- Ties a clamp's hand lever to the two cam plates that it drives, and carries the pivot of the ratchet pawl.
- Passes through a stack 21.5 mm wide: cam plate 4 mm, lever cheek 2 mm, bush 9.5 mm, cheek 2 mm, cam plate 4 mm.
- Holes: 5.2 mm in plates and bush, 5.4 mm in the cheeks.
- The pawl turns on the outside of the bush, not on the pin.
- The stack must be drawn tight, with no rattle, and stay so.
- Loads: the lever's 62 N m, taken 34.5 mm from its pivot and shared by both cam plates; or 1,500 N from the pawl, 4 mm thick, at mid-length.
- 10,000 a year.

The lever's torque puts 62,000 / 34.5 = 1,800 N on the pin, or 900 N at each cam plate. On a 5 mm shank that is 900 / 19.6 = 46 MPa of shear. The pawl's load goes to the cam plates too, as the cheeks' holes are wider. It would bend the pin more, 750 × 6.75 / 12.3 = 410 MPa, if the bush did not spread that load toward the cheeks. From the bush's ends it has only a cheek's 2 mm to cross to each plate: 750 × 2 / 12.3 = 120 MPa.

Nothing turns on it, so it needs no hard skin. It is headed from 16MnCr5 wire, left soft and zinc plated, and its second end is riveted after fitting. The bush backs up the cheeks, so the rivet can draw the stack tight without closing the lever on the pawl.

Both heads are shallow domes, 9 mm across and 2 mm high. They cover the 5.2 mm holes with nearly 2 mm to spare all round.

The model, in FreeCAD:

```python
"""Trigger pin."""

import math

import FreeCAD as App
import Part
from FreeCAD import Vector

SMALL_D, SMALL_HEAD = 5, (9, 2)
UNDER_HEAD_R = 0.2
LEVER_W = 13.5
PLATE_T = 4
STACK_W = LEVER_W + 2 * PLATE_T


def direction(angle):
    """The unit vector in the XZ plane at an angle from +z towards +x, in radians."""
    return Vector(math.sin(angle), 0, math.cos(angle))


def pin_end(d, length, head_d, head_h):
    """A shank along z, and its head, a shallow dome."""
    r, head_r = d / 2, head_d / 2
    top = Vector(0, 0, length + head_h)

    # The dome runs through the top and the rim, half the head's height lower
    rim_r = head_h / 2
    dome_r = (head_r**2 + rim_r**2) / (2 * rim_r)
    dome_centre = top - Vector(0, 0, dome_r)

    # The rim's fillet touches the dome at this angle from the axis
    angle = math.asin((head_r - rim_r) / (dome_r - rim_r))
    rim_centre = dome_centre + direction(angle) * (dome_r - rim_r)
    dome_end = dome_centre + direction(angle) * dome_r
    rim_end = Vector(head_r, 0, rim_centre.z)

    under_centre = Vector(r + UNDER_HEAD_R, 0, length - UNDER_HEAD_R)
    under_start = Vector(r + UNDER_HEAD_R, 0, length)
    under_end = Vector(r, 0, length - UNDER_HEAD_R)

    section = [
        Part.LineSegment(Vector(0, 0, 0), top),
        Part.Arc(top, dome_centre + direction(angle / 2) * dome_r, dome_end),
        Part.Arc(dome_end, rim_centre + direction((angle + math.pi / 2) / 2) * rim_r, rim_end),
        Part.LineSegment(rim_end, Vector(head_r, 0, length)),
        Part.LineSegment(Vector(head_r, 0, length), under_start),
        Part.Arc(under_start, under_centre + direction(-math.pi / 4) * UNDER_HEAD_R, under_end),
        Part.LineSegment(under_end, Vector(r, 0, 0)),
        Part.LineSegment(Vector(r, 0, 0), Vector(0, 0, 0)),
    ]
    face = Part.Face(Part.Wire([curve.toShape() for curve in section]))
    return face.revolve(Vector(0, 0, 0), Vector(0, 0, 1), 360)


end = pin_end(SMALL_D, STACK_W / 2, *SMALL_HEAD)
pin = end.fuse(end.mirror(Vector(0, 0, 0), Vector(0, 0, 1))).removeSplitter()

result = pin
Part.show(result)
```
